Needed: the magnet body of a spring-applied brake inside a servo motor, 2,000 a year. Heights are from the housing face it stands on; angles are common to all parts.

- Housing: a collar with a 138 mm bore, 7 mm high; three M6 threads on a 124 mm circle at 45, 165 and 285 degrees.
- Armature: a steel ring, 138 outside and 54 inside. It rests at 28.3 mm and is pulled to 28.0.
- Six springs, 10 mm outside, push it with 180 N each at a length of 21.3 mm. Pulling it back takes about 1.9 mWb.
- Coil: in a cup with a 72.1 mm bore, 108.6 outside, 18.5 high, covered by 2 mm of resin. Its leads leave at 30 degrees on the 124 mm circle.
- Three 10 mm posts, held by M6 screws, stand on that circle at 105, 225 and 345 degrees.
- A 40 mm hub turns in the middle. The cover leaves 149 mm.

The body has to carry flux round the coil, so it is soft steel, S235, turned from bar, then milled and zinc plated.

The armature's stop sets the height at 28 mm. A groove from 72 to 110 mm, 21 deep, takes the coil and leaves the resin 0.5 mm below the pole face. The floor under it is 7 mm. Its tightest ring, at 72 mm, carries 1.9 mWb / (π × 72 × 7 mm²) = 1.2 T, which mild steel takes.

Springs, posts and mounting screws all share the outer pole. The spring pockets are 10.5 mm wide and 21 deep, at 15 degrees and every 60 from there, between the other holes. The mounting heads are sunk 7 mm, and the posts stand in seats 2 mm deep.

The spigot is 137.9 mm across and 8 high, 1 mm more than the collar, so the body seats on the housing face. Above it the body widens to 140. The 44 mm bore clears the hub by 2 mm all round.

CAD program (CadQuery, mm):

```python
"""Brake body."""

import math
import cadquery as cq

LARGE_FIT = 0.1
LEAD_IN = 0.5
CLEAR = {3: 3.4, 4: 4.5, 5: 5.5, 6: 6.6, 8: 9}
PITCH = {3: 0.5, 4: 0.7, 5: 0.8, 6: 1, 8: 1.25}
BRAKE_D = 138
BRAKE_BORE = 44
BRAKE_L = 28
BRAKE_PCD = 124
BRAKE_BODY_D, BRAKE_SPIGOT_H = 140, 8
GROOVE_FROM = 72
GROOVE_TO = 110
GROOVE_DEPTH = 21
LEAD_SLOT_W = 6
LEAD_SLOT_DEPTH = 12
SPRING_ANGLE, LEAD_ANGLE, BRAKE_MOUNT_ANGLE, POST_ANGLE = 15, 30, 45, 105
SPRINGS = 6
POCKET_D = 10.5
POCKET_DEPTH = 21
BRAKE_SINK = (11, 7)
POST_TAP_DEPTH = 12
POST_D = 10
POST_SINK = 2


def tan(degrees):
    return math.tan(math.radians(degrees))


def drill_depth(size, tap_depth):
    return tap_depth + 3 * PITCH[size]


def tapped_hole(size, tap_depth):
    """A blind tapped hole, from z = 0 downward."""
    core, depth = size - PITCH[size], drill_depth(size, tap_depth)
    return (
        cq.Workplane("XZ")
        .polyline([
            (0, 0),
            (size / 2, 0),
            (size / 2, -tap_depth),
            (core / 2, -tap_depth),
            (core / 2, -depth),
            (0, -depth - core / 2 * tan(20)),
        ])
        .close()
        .revolve(360, (0, 0, 0), (0, 1, 0))
        .val()
    )


post_hole = tapped_hole(6, POST_TAP_DEPTH)

body = (
    cq.Workplane("XY")
    .circle((BRAKE_D - LARGE_FIT) / 2)
    .extrude(BRAKE_SPIGOT_H)
    .faces(">Z")
    .workplane()
    .circle(BRAKE_BODY_D / 2)
    .extrude(BRAKE_L - BRAKE_SPIGOT_H)
    .faces(">Z")
    .workplane()
    .hole(BRAKE_BORE)
    .faces("<Z or >Z")
    .edges()
    .chamfer(LEAD_IN)
)

result = (
    body.faces(">Z")
    .workplane(origin=(0, 0, BRAKE_L))
    .circle(GROOVE_TO / 2)
    .circle(GROOVE_FROM / 2)
    .cutBlind(-GROOVE_DEPTH)
    .polarArray((BRAKE_PCD + GROOVE_TO) / 4 - 2, LEAD_ANGLE, 360, 1)
    .slot2D((BRAKE_PCD - GROOVE_TO) / 2 + 4 + LEAD_SLOT_W, LEAD_SLOT_W)
    .cutBlind(-LEAD_SLOT_DEPTH)
    .polarArray(BRAKE_PCD / 2, SPRING_ANGLE, 360, SPRINGS)
    .hole(POCKET_D, POCKET_DEPTH)
    .polarArray(BRAKE_PCD / 2, BRAKE_MOUNT_ANGLE, 360, 3)
    .cboreHole(CLEAR[6], BRAKE_SINK[0], BRAKE_SINK[1])
    .polarArray(BRAKE_PCD / 2, POST_ANGLE, 360, 3)
    .cutEach(lambda loc: post_hole.moved(loc), True)
    .polarArray(BRAKE_PCD / 2, POST_ANGLE, 360, 3)
    .hole(POST_D, POST_SINK)
)
```
